Guests read the menu on a small tablet that stands on the robot's tray. The frame holds it against a leaning metal stand and hides its edges.

Datum: middle of the stand's lower edge, on its front face; heights run up the face.
- Stand: 104 mm wide and 142 mm high, leaning back 20 degrees, with 3.4 mm holes 46 mm left and right, at heights 40 and 130 mm.
- Tablet: 78 x 160 x 8.5 mm, 175 g, upright, its middle at 92.5 mm. Leave 72 x 138 mm of it visible. A foam pad behind it is pressed to 1 mm.
- Side key: on the viewer's right, at height 150 mm. Charging socket: lower edge, centred; the plug needs 14 mm.
- A cup stands on each side, the near edge of its base 64.5 mm from the middle. It measures 55 mm across the base and 80 mm across the rim, and its centre is 8 mm in front of the datum.

Staff lift tablet and stand by the frame. Drinks are about. 20 a year.

With the stand behind the tablet, the frame need only be a ring with a pocket. I sinter it in PA12 and paint it: 20 pieces do not pay for a mould, and tapping screws hold straight in the nylon.

The pocket is 79 x 161 mm, half a millimetre clear each side, and 9.5 mm deep for the tablet and its pressed pad. Screwing the stand on therefore clamps the tablet without a rattle. In front, a 2.5 mm face overlaps the glass by about 3 mm at the sides and leaves the 72 x 138 mm window, its edge bevelled.

Outside it measures 118 x 185 x 12 mm. That gives the four screws solid nylon beside the pocket and still leaves 5.5 mm to each cup's base. The rims come to 52 mm from the middle, 7 mm inside the frame's sides, and only the lean keeps them apart: beside a cup 90 mm tall about 2 mm remain, halfway up. Lifted straight up, the frame would catch both rims and spill the drinks, so staff must take the cups off first. The pilot holes stop 2.5 mm short of the front.

A 14 mm channel at the foot admits the charging plug, and an 8 mm slot reaches the side key. The slot is 6 mm deep and about 20 mm long, so the key is pressed with a thin rod, not a finger. The top edge has a shallow notch.

CAD program (CadQuery, mm):

```python
"""Tablet frame. Its back lies on z = 0 and its foot at y = 0; the stand shuts the tablet in, on a foam pad. The tablet runs on its own cell."""

import cadquery as cq

PILOT = {2.2: 1.7, 2.9: 2.3, 3: 2.3, 3.5: 2.8}  # pilot holes of tapping screws
PLAY = 0.5  # a side, where a sintered piece goes over another
FRAME = (118, 185)
FRAME_R = 20
FRAME_T = 12
WINDOW = (72, 138)
TABLET = (78, 160, 8.5)
FRAME_NOTCH = (-22, 16, 7, 4)  # in its top edge: middle, width, height and depth
FRAME_HOLES = [(x, y) for x in (-46, 46) for y in (40, 130)]
PAD_FITTED = 1
SIDE_KEY_Y = 150
PLUG_WAY = 14

w, h, t = TABLET
body = (
    cq.Workplane("XY")
    .box(*FRAME, FRAME_T, centered=(True, False, False))
    .edges("|Z")
    .fillet(FRAME_R)
    .faces(">Z")
    .edges()
    .fillet(3)
)

pocket = (
    cq.Workplane("XY")
    .box(w + 2 * PLAY, h + 2 * PLAY, t + PAD_FITTED, centered=(True, True, False))
    .edges("|Z")
    .fillet(6)
    .translate((0, FRAME[1] / 2, 0))
)
# open below: the charger's plug goes in once the stand is off the tray
plug_way = cq.Workplane("XY").rect(PLUG_WAY, FRAME[1] / 2).extrude(t + PAD_FITTED)
side_key = cq.Workplane("XY", origin=(0, SIDE_KEY_Y, 0)).box(FRAME[0], 8, 6, centered=(False, True, False))
window = cq.Workplane("XY", origin=(0, FRAME[1] / 2, 0)).rect(*WINDOW).extrude(FRAME_T)

body = (
    body.cut(pocket)
    .cut(plug_way)
    .cut(side_key)
    .cut(window)
    .edges(
        cq.selectors.BoxSelector(
            (-WINDOW[0] / 2 - 1, (FRAME[1] - WINDOW[1]) / 2 - 1, FRAME_T - 0.5),
            (WINDOW[0] / 2 + 1, (FRAME[1] + WINDOW[1]) / 2 + 1, FRAME_T + 0.5),
        )
    )
    .chamfer(1.5)
)

holes = cq.Workplane("XY").pushPoints(FRAME_HOLES).circle(PILOT[2.9] / 2).extrude(9.5)
notch = (
    cq.Workplane("XY")
    .box(FRAME_NOTCH[1], 2 * FRAME_NOTCH[2], FRAME_NOTCH[3], centered=(True, True, False))
    .edges("|Z")
    .fillet(3)
    .translate((FRAME_NOTCH[0], FRAME[1], FRAME_T - FRAME_NOTCH[3]))
)

result = body.cut(holes).cut(notch)
```
